- A lineman hangs a load-break tool on this part of a fuse cutout, on either side. It also guides the fuse holder as it swings shut. Datum: the middle of the lower face of a steel bar, where this part crosses it.
- Bar: 20 mm wide there and 4.76 thick, sloping 25°.
- Fuse holder: a ferrule 38 mm across with a 3 mm rounded end, arriving square to the insulator. When closed, its axis is 32 mm beyond the datum and the rounded end lies at this part.
- The holder may arrive several millimetres off centre. Its cap latches only within 6 mm of centre.
- Tool: 200 N, pulling down along the insulator. It must not slide off outward.
- Live, but carries no steady current. Outdoors for 30 years.
- Quantity: 20,000 a year.

Guide and tool hooks can be one symmetrical rod, bent in S355 and welded under the bar. Zinc goes on after welding, so that it covers the weld too.

The base has a straight 21 mm for the 20 mm bar. Two legs rise from it and leave the closed ferrule about 1.4 mm a side, well inside the 6 mm that the latch accepts. Above this throat the legs splay by 28°, to a mouth of about 56 mm, which collects a holder that comes in off centre.

Each leg then turns upward through 115° and ends in a straight 15 mm tip, so a hanging tool can't slip off.

The rod is 7.94 mm thick, a stock size. A tool on the splayed leg pulls 48 mm above the base and 20 mm outside the bar's edge. At that edge the rod is bent by 4.0 N·m and twisted by 9.6 N·m: 81 and 98 MPa, or about 190 MPa combined, against 355. All bends have a 13 mm centreline radius.

The part in build123d (millimetres):

```python
"""Hook. The origin is on the rod's centreline, half the rod's thickness under the datum on the bar's lower face, square to that face.
x runs up along the insulator, z away from it."""

from build123d import *

HOOK_D = 7.938
HOOK_BEND = 13
HOOK_BASE, HOOK_THROAT, HOOK_SPLAY, HOOK_LEG, HOOK_TURN, HOOK_TIP = 21, 20, 28, 14, 115, 15  # the throat steers the holder's cap to where it latches


def wire_form(path, d):
    with BuildPart() as form:
        with BuildSketch(Plane(path @ 0, z_dir=path % 0)):
            Circle(d / 2)
        sweep(path=path)
    return form.part


def hook_path():
    """Half of the hook, from its middle to one tip."""
    with BuildLine(Plane.YZ, mode=Mode.PRIVATE) as leg:
        base = Line((0, 0), (HOOK_BASE / 2, 0))
        corner = JernArc(base @ 1, base % 1, HOOK_BEND, 90)
        throat = PolarLine(corner @ 1, HOOK_THROAT, 90)
        flare = JernArc(throat @ 1, throat % 1, HOOK_BEND, -HOOK_SPLAY)
        PolarLine(flare @ 1, HOOK_LEG, 90 - HOOK_SPLAY)
    top = leg.edges().sort_by(Axis.Z)[-1]
    with BuildLine(Plane(top @ 1, x_dir=top % 1, z_dir=(top % 1).cross(Vector(1, 0, 0))), mode=Mode.PRIVATE) as horn:
        bow = CenterArc((0, HOOK_BEND), HOOK_BEND, -90, HOOK_TURN)
        Line(bow @ 1, bow @ 1 + (bow % 1) * HOOK_TIP)
    return Wire(leg.edges() + horn.edges())


with BuildPart() as hook:
    add(wire_form(hook_path(), HOOK_D))
    mirror(about=Plane.XZ)

result = hook.part
```
